In a toy drone's nose, a micro servo tilts the camera through a gear pair. This is the gear on the servo.

- Servo output: 3.0 across with two flats 2.2 apart, 1.5 long, and a central hole for a 1.4 screw with a 2.7 head.
- Mating pinion: acetal, 19 teeth, module 0.5, 20° pressure angle, 1.6 wide, axis 14.25 away.
- With the camera level, the output's flats lie along the line between the two axes, and the pinion turns a tooth gap and its own timing hole toward this gear.
- The camera must turn 184° while the servo turns 92°.
- Servo torque up to 20 mN m.
- With the camera level, a worker must see that both gears are timed.
- It runs dry and must be quiet.
- Yearly need: 200,000.

The ratio of 2 and the 14.25 between centres fix 38 teeth at module 0.5. The gear swings only 46° each way, so I keep 13 teeth, an arc of 123°, and leave off those that never mesh. Straight flanks run from the rim to a hub of radius 3.

Acetal can run dry against acetal at so light a load, and it moulds accurately; the noise is to be tested. The tooth force is 20/9.5 = 2.1 N. On a tooth 1.6 wide that is 2.1/(1.6 × 0.5 × 0.38) = 7 MPa, far below what acetal bears.

The bore copies the output's two flats, 0.06 smaller, so it presses on without play. The gear is 1.6 thick against flats 1.5 long, so the screw's head clamps the gear and not the shaft.

A 1.0 hole on the middle tooth's line, at radius 7.4, is the timing mark. Teeth are thinned slightly for backlash.

The model, in build123d:

```python
"""Tilt sector."""

import math
from build123d import *

ROTOR_X, ROTOR_Y = 41.5, 28.5
MODULE = 0.5
SECTOR_TEETH = 38
SECTOR_CUT = 13
BACKLASH = 0.06
GEAR_T = 1.6
MARK_D = 1
OUTPUT_D = 3
OUTPUT_FLATS = 2.2


def polar(r, degrees, x=ROTOR_X, y=ROTOR_Y):
    return x + r * math.cos(math.radians(degrees)), y + r * math.sin(math.radians(degrees))


def tooth_edges(teeth, count):
    """Involute teeth of 20 degrees, centred on +x, from gap to gap."""
    pitch = MODULE * teeth / 2
    base, root, tip = pitch * math.cos(math.radians(20)), pitch - 1.25 * MODULE, pitch + MODULE
    involute = lambda r: math.degrees(math.tan(a := math.acos(min(base / r, 1))) - a)
    half = lambda r: math.degrees((math.pi * MODULE / 4 - BACKLASH / 4) / pitch) + involute(pitch) - involute(r)
    start = max(base, root)
    edges = []
    for k in range(count):
        mid = (k - (count - 1) / 2) * 360 / teeth
        at = lambda r, side: Vector(*polar(r, mid + side * half(r), 0, 0))
        gap = lambda side: Vector(*polar(root, mid + side * 180 / teeth, 0, 0))
        for side in (-1, 1):
            edges += [Edge.make_line(gap(side), at(root, side)), Edge.make_three_point_arc(*(at(r, side) for r in (start, (start + tip) / 2, tip)))]
            edges += [Edge.make_line(at(root, side), at(start, side))] if start > root else []
        edges.append(Edge.make_line(at(tip, -1), at(tip, 1)))
    return edges


def output_section(less=0):
    with BuildSketch() as section:
        Circle((OUTPUT_D - less) / 2)
        Rectangle(OUTPUT_D + 1, OUTPUT_FLATS - less, mode=Mode.INTERSECT)
    return section.sketch.face()


end = Vector(*polar(MODULE * (SECTOR_TEETH / 2 - 1.25), SECTOR_CUT * 180 / SECTOR_TEETH, 0, 0))
hub = Vector(*polar(3, 130, 0, 0))
flip = lambda p: Vector(p.X, -p.Y)
rim = [*tooth_edges(SECTOR_TEETH, SECTOR_CUT), Edge.make_line(end, hub), Edge.make_three_point_arc(hub, (-3, 0), flip(hub)),
       Edge.make_line(flip(hub), flip(end))]
with BuildPart() as sector:
    with BuildSketch():
        add(Face(Wire(rim)))
        add(output_section(0.06), mode=Mode.SUBTRACT)
        with Locations((MODULE * SECTOR_TEETH / 2 - 2.1, 0)):
            Circle(MARK_D / 2, mode=Mode.SUBTRACT)
    extrude(amount=GEAR_T, dir=(0, 0, 1))

result = sector.part
```
